An exoskeleton lifts the upper arm in a hard printed shell. This part lies between shell and arm.

Datum: the axis of the shell's bore.
- The shell is 74 mm long. Its bore has a radius of 46 mm and runs from the arm's outer side round underneath, to a rim 138° round.
- Above the axis the outer side goes straight up for another 17 mm.
- A strap passes through a slot that begins 126° round from the outer side, and must run freely. The slot is 25 mm wide, in the middle of the shell's length; beside it the shell goes on to the rim.
- The arm presses with 39 N, mostly downward, for hours. The skin must not feel the shell's edges or two countersunk screw heads in its straight part.
- Upper arms are 250 to 400 mm round, or 80 to 127 mm across; the cuff is drawn on one of 88 mm, so little room can be given away.
- Sweat; it must be replaceable.

There are two cuffs on a unit, which makes 10 liners a year.

Comfort here needs area more than depth. A foam sheet 3 mm thick covers the screw heads and takes little from the bore. It spreads 39 N over some 5200 mm² seen from above, about 7.5 kPa.

The liner is a rectangle with one notch, cut flat by laser and bent into the shell by hand, so a new one takes minutes to make. It is 72 mm wide, 1 mm less than the shell at each end, so its edges do not catch on a sleeve.

In length it covers the 17 mm straight part and then 138° of the bore, right to the rim. At its middle radius of 44.5 mm that makes 17 + 107 = 124 mm of flat foam. It needs no holes, because the screws go in first and are covered. It is bonded to the shell and peeled off when worn.

A plain rectangle would have to stop short of the slot. That leaves the last 13° of the shell, about 10 mm, bare on both sides of the slot, and a thick arm rests on that hard rim. So the sheet has a notch 27 mm wide and 10 mm deep in the middle of its lower end for the strap, and the two tongues beside the notch reach the rim. The notch begins 1° short of the slot and is 1 mm wider than it on each side.

The part in CadQuery (millimetres):

```python
"""Cuff liner.

The origin is the middle of its upper edge, on the shell's face: x runs down the straight part, z toward the arm.
The axis of the shell's bore lies at x = 17, z = 46.
"""

import math
import cadquery as cq

CUFF_L = 74
CUFF_R = 46
LINER_T = 3
CUFF_PAD_Z = (-20, 17)
CUFF_RIM, CUFF_BAR, CUFF_SLOT = 138, 6, 6  # degrees round to the rim, and of the strap's bar and slot beside it


def sin(degrees):
    return math.sin(math.radians(degrees))


def cos(degrees):
    return math.cos(math.radians(degrees))


def polar(radius, degrees, centre=(0, 0)):
    return centre[0] + radius * cos(degrees), centre[1] + radius * sin(degrees)


LINER_W = CUFF_L - 2
NOTCH_AT, NOTCH_W = CUFF_RIM - CUFF_BAR - CUFF_SLOT - 1, 27  # degrees round to the strap's notch, and its width

bore = (CUFF_PAD_Z[1], CUFF_R)
inner_r = CUFF_R - LINER_T

strip = (
    cq.Workplane("XZ")
    .moveTo(0, 0)
    .lineTo(CUFF_PAD_Z[1], 0)
    .threePointArc(polar(CUFF_R, CUFF_RIM / 2 - 90, bore), polar(CUFF_R, CUFF_RIM - 90, bore))
    .lineTo(*polar(inner_r, CUFF_RIM - 90, bore))
    .threePointArc(polar(inner_r, CUFF_RIM / 2 - 90, bore), (CUFF_PAD_Z[1], LINER_T))
    .lineTo(0, LINER_T)
    .close()
    .extrude(LINER_W / 2, both=True)
)

# the strap's notch, between two tongues that reach the rim
notch = (
    cq.Workplane("XZ")
    .polyline([
        polar(inner_r - 1, NOTCH_AT - 90, bore),
        polar(CUFF_R + 1, NOTCH_AT - 90, bore),
        polar(CUFF_R + 1, CUFF_RIM + 1 - 90, bore),
        polar(inner_r - 1, CUFF_RIM + 1 - 90, bore),
    ])
    .close()
    .extrude(NOTCH_W / 2, both=True)
)

result = strip.cut(notch)
```
